Background: a sampling boom over a metre long sticks out ahead of an underwater vehicle. This is the lower half of the clamp that holds its root; a lid closes it from above.

Datum: the axis of a 10 mm stainless bar that lies across the vehicle.

- The boom's root is a 16 mm tube running fore and aft, 35 mm above the datum. It ends 88 mm behind it, and its last 16 mm stay free for a hose.
- A painted aluminium cross tube of 16 mm lies 56 mm behind and 14 mm above the datum. It is welded in, so the clamp has to come to it.
- A cap from below holds the bar.
- Worst load: the boom presses the bar down with 250 N and lifts the cross tube with 240 N.
- A shell underneath rises to the rear. Below the boom's axis it leaves about 50 mm at the bar, and 39 mm at 72 mm behind the datum.
- Sea water, frequent knocks, 150 a year.

The block has to hold three rods at three heights without harming a painted tube or joining steel to aluminium in sea water. Acetal does both and mills easily, so it is one machined block of 32 x 139 x 37 mm.

The cross tube is fixed, so the block hooks it: a 16.4 mm slot open to the rear slides over the tube from ahead. The lip under the slot is 7.8 mm thick. With 240 N acting 8 mm from its root it sees about 6 MPa.

The bar enters a 10.1 mm groove from below. Two M4 screws for its cap go down through the block, with their heads sunk 23 mm under the boom's axis, so the boom lies over them.

The boom rests in a half-round trough along the full length. The top face stops 0.3 mm below the axis, so that the lid grips the tube before the faces meet. Ten M3 threads in two rows spread that grip.

CAD program (build123d, mm):

```python
"""Clamp block. The origin is where the boom leaves the front face. It hooks over the cross tube and is clamped on the bar."""

from build123d import *

HEIGHT = 269
PIPE_D = 16
COLLAR_Y = 152
HIGH_Z = HEIGHT - PIPE_D / 2
CROSS_Y = 208
BOOM_Z = 282
BAR_D = 10
BAR_DROP = 14
CLAMP_GAP = 0.3
CLAMP_SCREW_X = 11.5
BLOCK_Y = 85
BLOCK_L = 139
BLOCK_W = 32
BLOCK_H = 37
LID_SCREWS = [(a * CLAMP_SCREW_X, 11.5 + 29 * k) for a in (-1, 1) for k in range(5)]
BAR_SEAT, BAR_HOLE, HOOK_W = 23, BAR_D + 0.1, PIPE_D + 0.4
BAR_SCREW_Y = 9.5
SLEEVE_D = 16
PITCH = {2: 0.4, 2.5: 0.45, 3: 0.5, 4: 0.7, 5: 0.8, 6: 1, 8: 1.25, 10: 1.5}
CLEAR = {2: 2.4, 2.5: 2.9, 3: 3.4, 4: 4.5, 5: 5.5, 6: 6.6}
COUNTERBORE = {3: 6, 4: 8, 5: 11, 6: 13}
Y = Vector(0, 1, 0)
Z = Vector(0, 0, 1)
DOWN = (Align.CENTER, Align.CENTER, Align.MAX)
SIDES = (1, -1)


def at(point, axis=Z, across=None):
    """A place with its z along axis."""
    return Plane(point, x_dir=across, z_dir=axis).location


def sink(d, depth):
    """A flat-bottomed hole down from the places at hand."""
    Cylinder(d / 2, depth, align=DOWN, mode=Mode.SUBTRACT)


def tapped(d, depth, spare=3):
    """A blind thread, with its core hole some pitches deeper."""
    sink(d, depth)
    sink(round(d - PITCH[d], 2), depth + spare * PITCH[d])


def counterbored(d, seat, depth):
    sink(CLEAR[d], depth)
    sink(COUNTERBORE[d], seat)


BLOCK_BAR, BLOCK_HOOK = (COLLAR_Y - BLOCK_Y, HIGH_Z - BAR_DROP - BOOM_Z), (CROSS_Y - BLOCK_Y, HIGH_Z - BOOM_Z)

with BuildPart() as block:
    with BuildSketch(Plane.XY.offset(-BLOCK_H)):
        RectangleRounded(BLOCK_W, BLOCK_L, 1.5, align=(Align.CENTER, Align.MIN))
    extrude(amount=BLOCK_H - CLAMP_GAP)
    with Locations(at((0, BLOCK_L, 0), Y)):
        sink(SLEEVE_D, BLOCK_L)
    with BuildSketch(Plane.YZ):
        with Locations((BLOCK_BAR[0], BLOCK_BAR[1] - BAR_D / 2)):
            SlotCenterToCenter(BAR_D, BAR_HOLE, rotation=90)
        with Locations((BLOCK_HOOK[0] + BLOCK_H / 2, BLOCK_HOOK[1])):
            SlotCenterToCenter(BLOCK_H, HOOK_W)
    extrude(amount=BLOCK_W, both=True, mode=Mode.SUBTRACT)
    with Locations(*[(x, y, -CLAMP_GAP) for x, y in LID_SCREWS]):
        tapped(3, 7.5)
    with Locations(*[(0, BLOCK_BAR[0] + s * BAR_SCREW_Y, 0) for s in SIDES]):
        counterbored(4, BAR_SEAT, BLOCK_H)

result = block.part
```
